An egg-shaped mine robot, with half axes of 355 and 310 mm, wears shells that hold buoyancy foam and take knocks at 0.4 m/s. This one covers starboard, ahead of and below the centre, which is the datum: x aft, y starboard, z up. It stands on a plate at y 155 with M5 threads at x −68, z −120 and x −178, z −40, and ends flat at y 247. Other shells adjoin at x 0, z 0 and y 154.4. It must clear a 192 mm housing cap on the y axis, with lugs to x −114 and cables that leave the plate beside them at x −108, z −24; a 92 mm camera looking out at x −170, z −96; the stream of an upright 97 mm thruster duct at x 0, y 252, which itself ends above this shell, at z 113; another duct, level, 45° aft of starboard, at x −242, y 229, z 0, with its bracket, 30 mm wide, on the plate from x −217 to −175. A third duct at x 168, y 205, z −181 draws water from ahead. No air may stay trapped. Three a year.

Three shells a year won't pay for a mould, and this one is cut by five neighbours, so it is printed in PA12 and sealed. The wall is 1.6 mm; the foam gives it its stiffness. It is open toward the plate, where the foam goes in, and hollow only where foam can lie. Each opening has its own wall, and where only a sliver of foam would fit, the shell is solid.

The openings follow the neighbours: 202 mm round the cap, with a notch for the lugs and cables, 95 mm round the camera, and a window from x −246 to −172, down to z −30, round the bracket. Channels of 51 mm radius leave 2.5 mm round the level duct and round the upright one's stream. A trough of the same radius leads water to the third and runs outward at 13°. Its lips are rounded to 5 mm, so the shell there is 3.4 mm thick.

Two 15 mm posts carry the M5 screws, with heads seated 17 mm below the flat.

CAD program (FreeCAD, mm):

```python
"""Starboard fore lower fairing."""

import math
import FreeCAD as App
import Part
from FreeCAD import Vector

EGG_A, EGG_R = 355, 310  # half length, radius
SIDE_FLAT = 247
SIDE_IN, SIDE_T = 135, 20  # side plates
SIDE_OUT = SIDE_IN + SIDE_T
WALL = 1.6
CORE_FOOT = 4
SEAM, LEVEL_GAP = 0.6, 3  # between the quarters; the forward level seam gapes
CUT_OUT_R, NOTCH = 101, (230, 64, 6)
GROOVE_R, GROOVE_TOE, GROOVE_RISE, GROOVE_BLEND = 51, 13, 3, 5
GROOVE_WALL = 1.8  # what the shell has more in the troughs, to bear their rounded lips
CHANNEL_R = 51
OPTIC_HOLE = 95
PANEL_SCREWS = [(-68, -120), (-178, -40)]  # x, z
PANEL_SEAT = 230
PANEL_SINK = 9.5
PANEL_CLEAR = 5.5
PANEL_POST = 15
THROAT = 15  # the width of the ribs that join the posts to the openings beside them
DUCT_L = 44
FOOT_X = 50.5
FOOT_MID = 24
SURGE_X, SURGE_Z, SWAY_X = 163, 181, 205  # the feet on the side plates
SURGE_POCKET = (46, 31, 12)  # length, width, depth
HEAVE_HEIGHT = 46.5
SURGE_HEIGHT, SURGE_TILT = 12, -8
SWAY_HEIGHT, SWAY_TILT = 40, 45
SIDE_CAMERA = (-170, -96)
X, Y, Z = Vector(1, 0, 0), Vector(0, 1, 0), Vector(0, 0, 1)


def on_bracket(height, tilt, ahead=0):
    """A point on the thruster's axis in its bracket's coordinates."""
    return Vector(0, 0, height) + App.Rotation(Y, tilt).multVec(Vector(FOOT_MID + ahead, 0, FOOT_X))


def slot(start, along, out, length, radius):
    """A long slot-shaped bar both ways along its axis; its outline runs from start toward out."""
    a, b = Vector(0, 0, 0), Vector(length, 0, 0)
    side, tip = Vector(0, radius, 0), Vector(radius, 0, 0)
    outline = Part.Wire([
        Part.LineSegment(a - side, b - side).toShape(),
        Part.Arc(b - side, b + tip, b + side).toShape(),
        Part.LineSegment(b + side, a + side).toShape(),
        Part.Arc(a + side, a - tip, a - side).toShape(),
    ])
    reach = EGG_A + 100
    bar = Part.Face(outline).extrude(Vector(0, 0, 2 * reach))
    turn = App.Rotation(out, along.cross(out), along, "ZXY")
    return bar.transformed(App.Placement(start - along * reach, turn).toMatrix())


def window(x, z, length, width, corner):
    box = Part.makeBox(length, EGG_A, width, Vector(x - length / 2, 0, z - width / 2))
    return box.makeFillet(corner, [e for e in box.Edges if e.BoundBox.YLength > EGG_A / 2])


def egg(inset):
    a, r = EGG_A - inset, EGG_R - inset
    arc = Part.ArcOfEllipse(Part.Ellipse(Vector(0, 0, 0), a, r), math.pi, 2 * math.pi).toShape()
    axis = Part.LineSegment(Vector(a, 0, 0), Vector(-a, 0, 0)).toShape()
    return Part.Face(Part.Wire([arc, axis])).revolve(Vector(0, 0, 0), X, 360)


def surge_groove(inset):
    """The trough that leads water to a surge thruster: open to the side, running out toward the bow."""
    p = on_bracket(SURGE_HEIGHT, SURGE_TILT, -DUCT_L / 2)
    duct = Vector(SURGE_X - p.x, SIDE_OUT - SURGE_POCKET[2] + p.z, SURGE_Z)
    ahead = Vector(-1, math.tan(math.radians(GROOVE_TOE)), math.tan(math.radians(GROOVE_RISE))).normalize()
    return slot(duct, ahead, Y - ahead * ahead.y, 100, GROOVE_R + inset)


def grooved_side(inset, base):
    """The upper fore quarter of the starboard side; the lower one is its mirror image."""
    x0, z0 = SEAM / 2 + inset, LEVEL_GAP / 2 + inset
    block = Part.makeBox(EGG_A - x0, SIDE_FLAT - inset - base, EGG_R - z0, Vector(-EGG_A, base, z0))
    groove = surge_groove(inset + GROOVE_WALL if inset else 0)
    body = egg(inset).common(block).cut(groove).removeSplitter()
    if inset:
        return body

    def on_lip(edge):
        """Where the trough meets the flat or the egg."""
        p = edge.valueAt((edge.FirstParameter + edge.LastParameter) / 2)
        on_egg = abs(math.sqrt((p.x / EGG_A) ** 2 + (p.y / EGG_R) ** 2 + (p.z / EGG_R) ** 2) - 1) < 1e-4
        on_flat = abs(p.y - SIDE_FLAT) < 0.01
        return (on_egg or on_flat) and groove.distToShape(Part.Vertex(p))[0] < 0.01

    return body.makeFillet(GROOVE_BLEND, [e for e in body.Edges if on_lip(e)])


def sway_groove(inset):
    p = on_bracket(SWAY_HEIGHT, SWAY_TILT)
    c, s = math.cos(math.radians(SWAY_TILT)), math.sin(math.radians(SWAY_TILT))
    return slot(Vector(-SWAY_X - p.x, SIDE_OUT + p.z, 0), Vector(-c, -s, 0), Vector(-s, c, 0), 60, GROOVE_R + inset)


def side_hull(inset, base):
    """A quarter of a side fairing, before its openings; with an inset, the room inside it."""
    body = grooved_side(inset, base).mirror(Vector(0, 0, 0), Z)
    body = body.cut(sway_groove(inset))
    channel_y = SIDE_OUT + HEAVE_HEIGHT + FOOT_X
    channel = Part.makeCylinder(CHANNEL_R + inset, 2 * EGG_R, Vector(0, channel_y, -EGG_R))
    return body.cut(channel).removeSplitter()


def side_throats(inset):
    """Where only a thin edge of foam would stand between two openings, the shell is solid."""
    x, z = PANEL_SCREWS[1]
    post = Vector(x, 0, z)
    throats = []
    for end in (Vector(x - 8, 0, z / 2), Vector(SIDE_CAMERA[0], 0, SIDE_CAMERA[1])):
        throats.append(slot(post, Y, end - post, (end - post).Length, THROAT / 2 + inset))
    return throats


def side_openings(inset):
    openings = [
        Part.makeCylinder(CUT_OUT_R + inset, EGG_A, Vector(0, 0, 0), Y),
        window(0, 0, NOTCH[0] + 2 * inset, NOTCH[1] + 2 * inset, NOTCH[2] + inset),
        Part.makeCylinder(OPTIC_HOLE / 2 + inset, EGG_A, Vector(SIDE_CAMERA[0], 0, SIDE_CAMERA[1]), Y),
        window(-(SWAY_X + 4), 0, 74 + 2 * inset, 60 + 2 * inset, 6 + inset),
    ]
    if inset:
        openings += side_throats(inset)
    return openings


def drill(d, depth):
    """The bores at the panel screws, from the side flat inward."""
    return [Part.makeCylinder(d / 2, depth + 1, Vector(x, SIDE_FLAT + 1, z), -Y) for x, z in PANEL_SCREWS]


def panel_room():
    """What lies further inside the fairing than its wall, down through the open side at the frame."""
    shoulder = SIDE_OUT + CORE_FOOT
    room = side_hull(WALL, shoulder)
    feet = [f.extrude(Vector(0, -(CORE_FOOT + 1), 0)) for f in room.Faces if f.CenterOfMass.y < shoulder + 0.01]
    room = room.fuse(feet).removeSplitter()
    room = room.cut(side_openings(WALL))
    room = room.cut(drill(PANEL_POST, SIDE_FLAT - SIDE_OUT + 1)).removeSplitter()
    return max(room.Solids, key=lambda s: s.Volume)


def fairing_shell():
    """Open toward the frame, with a wall round each opening and a post round each screw. It is hollow only where its foam lies, so no air stays in it."""
    shell = side_hull(0, SIDE_OUT).cut(side_openings(0))
    shell = shell.cut(panel_room())
    shell = shell.cut(drill(PANEL_CLEAR, SIDE_FLAT - SIDE_OUT + 1))
    shell = shell.cut(drill(PANEL_SINK, SIDE_FLAT - PANEL_SEAT))
    return shell.removeSplitter()


result = fairing_shell()
Part.show(result)
```
